When our pool robot is lifted out, the water in its hull has to run out through the floor. While it cleans, the same openings must stay shut against the pump's suction, up to 5 kPa. Design the valve that does both.

The hull floor is 3 mm thick, and the valve goes on its underside. Take the centre of the valve area as datum, x across and y to the rear. Four windows, 40 × 12 mm, are centred at x ±23 and ±69, y 3. Four 5 mm holes lie at x ±25 and ±75, y −10. The underside is flat back to y 11.5, then rounds upward, and the hull ends at y 16. The pool floor is 16 mm below. Expect chlorine and sand. We need 20,000 a year, and nobody should need a tool to replace one.

Suction pulls upward and draining water pushes down, so one rubber sheet under the floor does the job without a spring or hinge. EPDM stands chlorine and stays flexible.

The sheet is 188 × 30 mm and covers all four windows, with 5 mm of lap at the ends. Behind the windows only 2.5 mm lies on flat floor before the hull rounds away, which is the narrowest part of the seal. At 1.6 mm thick it spans the 12 mm windows: at 5 kPa and a modulus of 5 MPa it sags about 0.8 mm, so it isn't drawn through.

All four plugs stand along the front edge, which leaves the rear free to drop. They are moulded on. Each has a 4.9 mm stem for the 5 mm hole, 3 mm of grip for the floor, and a 6 mm head that tapers, so it can be worked through by hand.

The model, in build123d:

```python
"""Drain flap, drawn upside down: z = 0 is the face that lies on the hull's underside, at the centre of the valve area, and z points down. The plugs, at negative z, go up through the floor."""

import math
from build123d import *

def oblong(width, length, r=0, at=(0, 0)):
    return [(at[0] + i * width / 2, at[1] + j * length / 2, r) for i, j in ((1, -1), (1, 1), (-1, 1), (-1, -1))]


def both(*spots):
    return [(side * x, y) for x, y in spots for side in (-1, 1)]


HEAVY = 3.0  # thickness of the hull floor
FLAP = 1.6
DRAIN_PLUGS = both((25, -10), (75, -10))


def outline(corners, z=0, grow=0):
    """A closed wire round corners (x, y, radius), moved outward by grow."""
    spots = [Vector(c[0], c[1], z) for c in corners]
    hand = math.copysign(1, sum(a.cross(b).Z for a, b in zip(spots, spots[1:] + spots[:1])))
    bends = []
    for k, corner in enumerate(corners):
        u, v = (spots[k] - spots[k - 1]).normalized(), (spots[(k + 1) % len(spots)] - spots[k]).normalized()
        tip = spots[k] + Vector(u.Y + v.Y, -u.X - v.X) * (hand * grow / (1 + u.dot(v)))
        turn = math.atan2(u.cross(v).Z, u.dot(v))
        if len(corner) > 2 and corner[2]:
            r = max(corner[2] + grow * hand * math.copysign(1, turn), 0.3)
            reach = r * math.tan(abs(turn) / 2)
            bends.append((tip - u * reach, tip + (v - u).normalized() * r * (1 / math.cos(turn / 2) - 1), tip + v * reach))
        else:
            bends.append((tip,))
    edges = []
    for bend, following in zip(bends, bends[1:] + bends[:1]):
        edges += [Edge.make_three_point_arc(*bend)] if len(bend) == 3 else []
        edges.append(Edge.make_line(bend[-1], following[0]))
    return Wire(edges)


def turned(profile, at=(0, 0)):
    """A profile of (radius, z, corner radius), revolved about z."""
    return Solid.revolve(Face(outline(profile).moved(Location(Plane.XZ))), 360, Axis.Z).moved(Pos(*at))


width = 188
length = 30
plugs = DRAIN_PLUGS
grip = HEAVY

with BuildPart() as part:
    extrude(Face(outline(oblong(width, length, 4))), FLAP, dir=(0, 0, 1))
    add([turned([(0, 0), (2.45, 0), (2.45, -grip), (3, -grip), (3, -grip - 0.6), (1.5, -grip - 3.5), (0, -grip - 3.5)], at) for at in plugs])

result = part.part
```
